- Sheet for the core of a six-pole servo rotor, which carries the magnets' flux from pole to pole.
- Shaft seat: 13.03 mm, press fit.
- Magnets: six rows, glued on, flat-backed, 11.4 mm wide and 3.3 mm thick in the middle. With 0.2 mm of bandage over them the rotor is 28 mm across.
- Core length: 63 mm, in three equal packs, each turned a little from the last on the shaft.
- Flux: about 0.53 mWb a pole. It ripples as the stator's teeth go by.
- Speed 9,000 rpm.
- 800 rotors a year.

The magnets' backs are flat, so the sheet is a hexagon with one flat for each row. Its size follows from the rotor: 14 − 0.2 − 3.3 = 10.5 mm from the axis, 21 mm across flats. With corners rounded to 0.5 mm each flat is still 11.5 mm long, just enough for an 11.4 mm magnet.

Between bore and flat 4 mm of iron is left, and 5.5 mm at the corners. Half a pole's flux goes each way and crosses to the next pole under the corner, so 0.265 mWb passes through 5.5 × 63 mm there, about 0.76 T. Even in the 4 mm under the middle of the flat, where the flux parts, all of it would make only 1.05 T, well short of saturation.

The field in the rotor is steady but for the ripple, so 0.5 mm M400-50A is thin enough. Each pack is 42 sheets, 126 a rotor and about 100,000 a year, which is work for a stamping die. Bore and outline are cut in one stroke, so they run true to each other. The bore is a plain 13 mm without a key, and the packs can be turned to any angle before pressing.

CAD program (FreeCAD, mm):

```python
"""Rotor lamination. One flat for each row of magnets."""

import math
import FreeCAD as App
import Part
from FreeCAD import Vector

POLES = 6
ROTOR_SHEET = 0.5
CORE_AF = 21
CORE_R = 0.5
CORE_BORE = 13


def polar(radius, angle):
    return radius * math.cos(math.radians(angle)), radius * math.sin(math.radians(angle))


CORE_CORNERS = [polar(CORE_AF / 2 / math.cos(math.pi / POLES), k * 360 / POLES) for k in range(POLES)]

points = [Vector(x, y, -ROTOR_SHEET) for x, y in CORE_CORNERS]
part = Part.Face(Part.makePolygon(points + points[:1])).extrude(Vector(0, 0, ROTOR_SHEET))

# Only the upright edges have their centre at mid-thickness
corner_edges = [e for e in part.Edges if abs(e.CenterOfMass.z + ROTOR_SHEET / 2) < 1e-6]
part = part.makeFillet(CORE_R, corner_edges)

part = part.cut(Part.makeCylinder(CORE_BORE / 2, ROTOR_SHEET + 2, Vector(0, 0, -ROTOR_SHEET - 1)))

result = part
Part.show(result)
```
